A switch presser's rocking arm has two halves on one stem. This is the front half. It must take its own torque from the stem and also pass torque on to the half behind it. z counts forward from the stem's end.

- Inner half: hub 6.7 across, z = 0 to 2.5, with a bore of 24 V teeth, 0.2 high, 5.03 over them.
- Stem: the same serration, 4.94 over the teeth at its mouth and tapered by 1° a side, 1.5 deep to a brass insert.
- Screw: 2.7 shank; head 3.8 across and 1.5 high, which seats at z = 3.3 and must not stand proud of the front.
- The user draws this half forward 4 mm to reset it in 15° steps, from 45° up to 60° down.
- Push point 18.4 mm from the axis.
- Torque 0.159 N m, push up to 13.4 N.
- Nothing farther than 22 mm from the axis or beyond z = 6.

We need 100,000 a year, for indoor use in plain view.

Both neighbours offer serrated bores, so one toothed spigot on this half can lock all three together. It is moulded in one piece with the arm, in ABS.

The spigot runs back 3.9 mm: 2.5 through the inner hub and 1.4 into the stem. A 4 mm pull therefore frees it. It measures 5 mm over the teeth at its root, tapers for the mould, and has a chamfered tip to find the bores. With a 2.8 mm screw hole its wall is about 0.87 mm, and the full torque shears it at 159 x 2.27 / 35.3 = 10 MPa. About 0.9 mm of full tooth length bears in the stem, at some 16 MPa.

The hub fills z = 2.5 to 5. A counterbore 4.3 wide and 1.7 deep sinks the head 0.2 mm below the front, and the spigot backs up its seat.

The neck narrows to 2.6 mm before a round-cornered end block. A pocket in the back evens out the walls.

The model, in build123d:

```python
"""Outer arm."""

import math
from build123d import *

DRAFT = 1
ARM_SPAN, ARM_T, HUB_D, NECK_H = 40.4, 5, 6.7, 2.6
BLOCK_W, BLOCK_H, BLOCK_R, NECK_R, ARM_EDGE_R = 3.6, 6.8, 0.7, 0.3, 0.2
SHOULDER_GAP, SHOULDER_TIP_ABOVE, SHOULDER_TIP_BELOW = 0.15, 1.7, 2.1
HEAD_BORE_D, HEAD_BORE_H = 4.3, 1.7
ARM_HOLE_D = 2.8
FINE_DRAFT = 0.5
SPLINE_TEETH = 24
SPLINE_H = 0.2
SPLINE_D, STEM_SPLINE_L = 5, 1.4  # over the teeth at the spigot's root, and how far it enters the stem
ARM_POCKET_X, ARM_POCKET_W, ARM_POCKET_H = (5.6, 12), (2.6, 1.1), 3.6  # coring in the arm's back
LAP_Z = ARM_T / 2
TIP_X = (ARM_SPAN - BLOCK_W) / 2
END_PLAY = 0.1
ON_BASE = (Align.CENTER, Align.CENTER, Align.MIN)


def slope(degrees):
    return math.tan(math.radians(degrees))


def polar(radius, degrees):
    return Vector(radius, 0).rotate(Axis.Z, degrees)


def serration(diameter, z):
    """A ring of V teeth with short lands at height z; diameter is the size over them."""
    pitch, tip = 360 / SPLINE_TEETH, diameter / 2
    tooth = ((tip - SPLINE_H, -0.42), (tip, -0.08), (tip, 0.08), (tip - SPLINE_H, 0.42))
    with BuildSketch(Plane.XY.offset(z)) as outline:
        Polygon([polar(radius, (k + share) * pitch) for k in range(SPLINE_TEETH) for radius, share in tooth], align=None)
    return outline.sketch


def spigot_d(z):
    """Over the teeth of the outer arm's drafted spigot, at a height in the arm."""
    return SPLINE_D - 2 * (LAP_Z - z) * slope(DRAFT)


def arm_pocket(grow=0):
    """The coring in an arm's back"""
    (near, far), (wide, narrow) = ARM_POCKET_X, ARM_POCKET_W
    with BuildPart() as pocket:
        with BuildSketch() as outline:
            Polygon((near - grow, -wide / 2 - grow), (far + grow, -narrow / 2 - grow), (far + grow, narrow / 2 + grow), (near - grow, wide / 2 + grow), align=None)
            fillet(outline.vertices(), 2 * ARM_EDGE_R)
        extrude(amount=ARM_POCKET_H + grow)
        draft(pocket.faces().filter_by(Axis.Z, reverse=True), Plane.XY, FINE_DRAFT)
    return pocket.part


def lap_cut(low, high, up):
    """The room for the other half's hub between two heights; up is the way along y that lies on top."""
    with BuildPart() as cut:
        with BuildSketch(Plane.XY.offset(low)):
            Circle(HUB_D / 2 + SHOULDER_GAP)
            with Locations((SHOULDER_TIP_ABOVE, up * HUB_D / 2), (SHOULDER_TIP_BELOW, -up * HUB_D / 2)):
                Rectangle(HUB_D, HUB_D, align=(Align.MAX, Align.CENTER))
        extrude(amount=high - low)
    return cut.part


def arm_blank(lap_low, lap_high, up):
    """One arm half along +x, cut back round the other half's hub between two heights."""
    neck = Vector(ARM_SPAN / 2 - BLOCK_W, NECK_H / 2)
    touch = polar(HUB_D / 2, math.degrees(math.atan2(neck.Y, neck.X) + math.acos(HUB_D / 2 / neck.length)))
    with BuildPart() as arm:
        with BuildSketch() as outline:
            Circle(HUB_D / 2)
            Polygon((touch.X, -touch.Y), (neck.X, -neck.Y), (neck.X, neck.Y), (touch.X, touch.Y), align=None)
            with Locations((TIP_X, 0)):
                RectangleRounded(BLOCK_W, BLOCK_H, BLOCK_R)
            fillet(outline.vertices().sort_by_distance((neck.X, 0, 0))[:2], NECK_R)
        extrude(amount=ARM_T)
        draft(arm.faces().filter_by(Axis.Z, reverse=True), Plane.XY, FINE_DRAFT)
        fillet(arm.edges().group_by(Axis.Z)[-1], ARM_EDGE_R)
        add(lap_cut(lap_low, lap_high, up), mode=Mode.SUBTRACT)
        add(arm_pocket(), mode=Mode.SUBTRACT)
    return arm.part


with BuildPart() as arm:
    add(arm_blank(0, LAP_Z, -1))
    # A serrated spigot runs through the inner half into the stem, and drives both without the screw's help
    with BuildPart(mode=Mode.PRIVATE) as spigot:
        loft([serration(spigot_d(z), z) for z in (-STEM_SPLINE_L, LAP_Z)], ruled=True)
        with Locations((0, 0, -STEM_SPLINE_L)):
            Cone(SPLINE_D / 2 - SPLINE_H - END_PLAY, SPLINE_D / 2 + ARM_T, SPLINE_H + ARM_T, align=ON_BASE, mode=Mode.INTERSECT)
    add(spigot.part)
    with Locations((0, 0, ARM_T)):
        CounterBoreHole(ARM_HOLE_D / 2, HEAD_BORE_D / 2, HEAD_BORE_H, ARM_T + STEM_SPLINE_L)
    fillet(arm.faces().sort_by(Axis.Z)[-1].inner_wires()[0].edges(), ARM_EDGE_R)

result = arm.part
```
